This panel closes the left of a four-door clothes locker, 500 deep, for damp changing rooms, and two doors shut against it; 4,000 a year. Measured from its outer face, the locker's front and the ground, it spans heights 100 to 1800. It joins the back's flanges at depth 485 to 500, the top, shelf and floor at heights 1800, 965.75 and 165, and front rails that end 28.2 in, at heights 100 to 165 and 1770 to 1800. The doors are flush, 16 thick, start 33 in and span heights 167 to 962.75 and 971.25 to 1767; each rests on two buffers, 2 high on 4 mm stems, 100 from its ends. At each door's mid-height a latch tongue, its face at depth 18.8 and flat to 28.8 in, pulls forward with 150 N. Neighbouring lockers bolt on with 6 mm holes at depths 40 and 480, heights 200 and 1700, and at depths 80 and 440, heights 172 and 1640.

Wall, front upright and door stop can be one sheet, which saves a joint along the whole height. I use 0.8 mm DC01, punched flat, folded on a brake and powder coated after welding.

The front is folded to a 30 mm stile. Between the rails it turns back 18 mm as a web and then 9 mm into the opening as a stop lip. The lip's face lies 2 mm behind the doors, the height of the buffers, and overlaps them by 6 mm. Four 4 mm holes, 35.5 mm in, take the buffer stems.

The latch tongue reaches past the web, so the 150 N bears at the lip's root and pushes on the web edge-on, instead of bending the lip's free end.

Above and below the openings the stile is only a flat front strip, 28.2 mm wide, that meets the rail ends for a flush seam. The eight 6 mm row holes are punched in the same setting as the rest, clear of the flanges that lap inside.

CAD program (FreeCAD, mm):

```python
"""Left side. x = 0 is the locker's middle, so the panel's outer face lies at x = -305; y = 0 is the locker's front, z = 0 the ground."""

import FreeCAD as App
import Part
from FreeCAD import Vector

WIDTH, DEPTH, HEIGHT = 610, 500, 1800
PLINTH_H = 100
FRAME, SILL = 30, 65  # stiles, centre post and top rail; bottom rail
T, BEND_R = 0.8, 1  # sheet and inside radius of the folds
LIP = 9
CROSS_T = 2.5
ROW_HOLE_D = 6  # for bolting lockers together in a row
ROW_HOLES = [(y, z) for ys, zs in (((40, 480), (200, 1700)), ((80, 440), (172, 1640))) for y in ys for z in zs]
GAP = 3
DOOR_T = 16
THRUST_H = 2
COLLAR_H = 1
DAMPER_H = 2
DAMPER_HOLE_D = 4
DAMPER_IN, DAMPER_END = 5.5, 100  # from the frame's edge and from the door's ends
BEND = BEND_R + T  # outside radius of a fold
WALL_X = WIDTH / 2 - T
SILL_Z, HEAD_Z = PLINTH_H + SILL, HEIGHT - FRAME
STILE_X = WIDTH / 2 - FRAME
DOOR_H = (HEAD_Z - SILL_Z - CROSS_T - COLLAR_H) / 2 - THRUST_H - GAP
SHELF_Z = SILL_Z + THRUST_H + DOOR_H + GAP
TIERS = [z + THRUST_H + DOOR_H / 2 for z in (SHELF_Z + CROSS_T + COLLAR_H, SILL_Z)]
LIP_Y = DOOR_T + DAMPER_H
DAMPER_ZS = [z + side * (DOOR_H / 2 - DAMPER_END) for z in TIERS for side in (1, -1)]


def extrude_outline(points, z, height):
    """Extrude a closed outline upwards from z. A point (x, y) ends a line, (x, y, cx, cy) an arc about (cx, cy)."""
    edges = []
    start = Vector(points[0][0], points[0][1], z)
    for x, y, *centre in points[1:] + points[:1]:
        end = Vector(x, y, z)
        if centre:
            c = Vector(centre[0], centre[1], z)
            outward = (start + end) * 0.5 - c
            middle = c + outward * ((end - c).Length / outward.Length)
            edges.append(Part.Arc(start, middle, end).toShape())
        else:
            edges.append(Part.LineSegment(start, end).toShape())
        start = end
    return Part.Face(Part.Wire(edges)).extrude(Vector(0, 0, height))


# centres of the folds
CORNER = (-WALL_X + BEND_R, BEND)
STILE_FOLD = (-STILE_X - BEND, BEND)
LIP_FOLD = (-STILE_X + BEND_R, LIP_Y - BEND_R)

# full-height wall, folded round to the front
wall = extrude_outline(
    [
        (-WIDTH / 2, DEPTH),
        (-WIDTH / 2, BEND),
        (-WIDTH / 2 + BEND, 0, *CORNER),
        (-STILE_X - BEND, 0),
        (-STILE_X - BEND, T),
        (-WALL_X + BEND_R, T),
        (-WALL_X, BEND, *CORNER),
        (-WALL_X, DEPTH),
    ],
    PLINTH_H,
    HEIGHT - PLINTH_H,
)

# stile with its return and lip, between the bottom and top rails
stile = extrude_outline(
    [
        (-STILE_X + LIP, LIP_Y),
        (-STILE_X + BEND_R, LIP_Y),
        (-STILE_X, LIP_Y - BEND_R, *LIP_FOLD),
        (-STILE_X, BEND),
        (-STILE_X - BEND, 0, *STILE_FOLD),
        (-WALL_X + BEND_R, 0),
        (-WALL_X + BEND_R, T),
        (-STILE_X - BEND, T),
        (-STILE_X - T, BEND, *STILE_FOLD),
        (-STILE_X - T, LIP_Y - BEND_R),
        (-STILE_X + BEND_R, LIP_Y + T, *LIP_FOLD),
        (-STILE_X + LIP, LIP_Y + T),
    ],
    SILL_Z,
    HEAD_Z - SILL_Z,
)

row_holes = [
    Part.makeCylinder(ROW_HOLE_D / 2, T, Vector(-WIDTH / 2, y, z), Vector(1, 0, 0))
    for y, z in ROW_HOLES
]

damper_holes = [
    Part.makeCylinder(DAMPER_HOLE_D / 2, T, Vector(-STILE_X + DAMPER_IN, LIP_Y, z), Vector(0, 1, 0))
    for z in DAMPER_ZS
]

result = wall.fuse(stile).removeSplitter().cut(row_holes + damper_holes)
Part.show(result)
```
